When the spherical head of a ball launcher tilts up, its lower rear comes into view in the body's opening. This piece closes the sphere there.

Datum: the sphere's centre; x right, y back, z up, with the head level. The front cover is a sphere of 133 mm radius with a 3 mm wall, and ends at y = 0. Along its lower half, the inner half of that wall is cut back to y = -6.2, up to a radius of 131.45 mm there and 131.6 mm at y = 0.

The head turns about x, from 5.7° down to 45.3° up. With its legs it also turns about z, 25.5° either way from straight ahead. The opening does neither: its lower lip stays at y = -48, z = -128 in the middle, and at y = -36, z = -120 in its corners at |x| = 58. The legs that bear the head, |x| 85 to 96, do not tilt, and cut the sphere from y = 51 back, near z = -76. Nor does the tilt motor on the right leg, 36 mm across, which lies along x from -8 to 89 with its axis at y = 69, z = -58. Its leads enter the sphere near x = -26, y = 72, z = -109.

It must look like one surface with the cover. Only its own weight and stray balls load it. 3,000 a year.

It continues a visible moulded sphere, so it gets the same 133 mm radius and 3 mm wall. PC-ABS takes a ball's knock and can be solvent-cemented to a like cover.

The piece is a crescent round the lower half. Its front edge butts on the cover at y = 0. A tongue half as thick runs 6 mm on, under the cover's cut-back wall, with about 0.1 mm of room for cement, so there are no screws in the visible face.

The rear edge is a slanted cut, from y = 10 at mid height to y = 56 at the bottom, with a lobe on each side of the middle. At the bottom it has to be that long: with the head straight ahead and 45° up, this edge comes to y = -46, z = -125, just behind the middle of the opening's lip. At the sides it stays short, so that it is still ahead of the legs when the head points fully down.

With the head turned fully aside and fully up, the slanted cut alone is too short: over one corner of the lip its edge stands at y = -67, z = -99, which is 31 mm ahead of the lip and leaves a slit some 20 mm high. So the lobes take the rear edge further back, through y = 68, z = -107 at |x| = 40 to y = 76, z = -87 at |x| = 65. There it reaches the lip's corner, and still clears the tilt motor by 4 mm.

With the head fully down, the lobe's edge comes to y = 73 at x = -26, where it would meet the motor's leads. Their designer is asked to let them enter the sphere 10 mm further back, at y = 82, z = -101.

Further out the motor and the legs bar the way, so there the edge comes forward again and meets the slanted cut at |x| = 80, 5 mm inside the legs. From the lip's corner outward the slit therefore stays with the head fully aside and up, still some 20 mm high beside the corner. On the right this piece can't close it. On the left, where there is no motor, the lobe only mirrors the right one: if it stayed long out to |x| = 80, it would close the part next to the corner, but not the rest, where the leg is in the way. Whether to accept the slit, to widen the left lobe, or to narrow the slit by tilting less far when the head is turned aside, is the lead engineer's choice.

The model, in OpenSCAD:

```openscad
// Chin.

$fn = 240;

WALL = 3;  // as the cover's
HEAD_R = 133;
CHIN_Y = 10;
CHIN_RAKE = 0.38;
CHIN_LAP = 6;
CHIN_LOBE = [[0, 51], [65, 78], [87, 30]];  // x, y of the right half: it reaches the lip's corner at full pan and tilt, and passes the tilt motor
CHIN_LOBE_R = 4;

LAP_R = HEAD_R - WALL / 2;
inner = HEAD_R - WALL;
eps = 0.01;

// A slanted cut, with a lobe behind it on each side of the middle.
module chin_edges() {
    translate([-150, 0, 0])
        rotate([90, 0, 90])
            linear_extrude(300)
                polygon([
                    [-20, -0.5],
                    [CHIN_Y, -0.9],
                    [CHIN_Y + 150 * CHIN_RAKE, -150],
                    [-20, -150]
                ]);

    translate([0, 0, -140])
        linear_extrude(140)
            offset(r = CHIN_LOBE_R)
                offset(delta = -CHIN_LOBE_R)
                    polygon(concat(
                        CHIN_LOBE,
                        [for (i = [len(CHIN_LOBE) - 1 : -1 : 1]) [-CHIN_LOBE[i][0], CHIN_LOBE[i][1]]]
                    ));
}

// The wall, with the lap that goes inside the cover.
module section() {
    intersection() {
        difference() {
            circle(HEAD_R);
            circle(inner);
        }
        square([HEAD_R + 1, 80]);
    }
    polygon([
        [inner, eps],
        [inner, 0],
        [inner + 0.1, -CHIN_LAP],
        [LAP_R - 0.15, -CHIN_LAP],
        [LAP_R - 0.03, 0],
        [LAP_R - 0.03, eps]
    ]);
}

module chin() {
    intersection() {
        rotate([-90, 0, 0])
            rotate_extrude(angle = 180)
                section();
        chin_edges();
    }
}

chin();
```
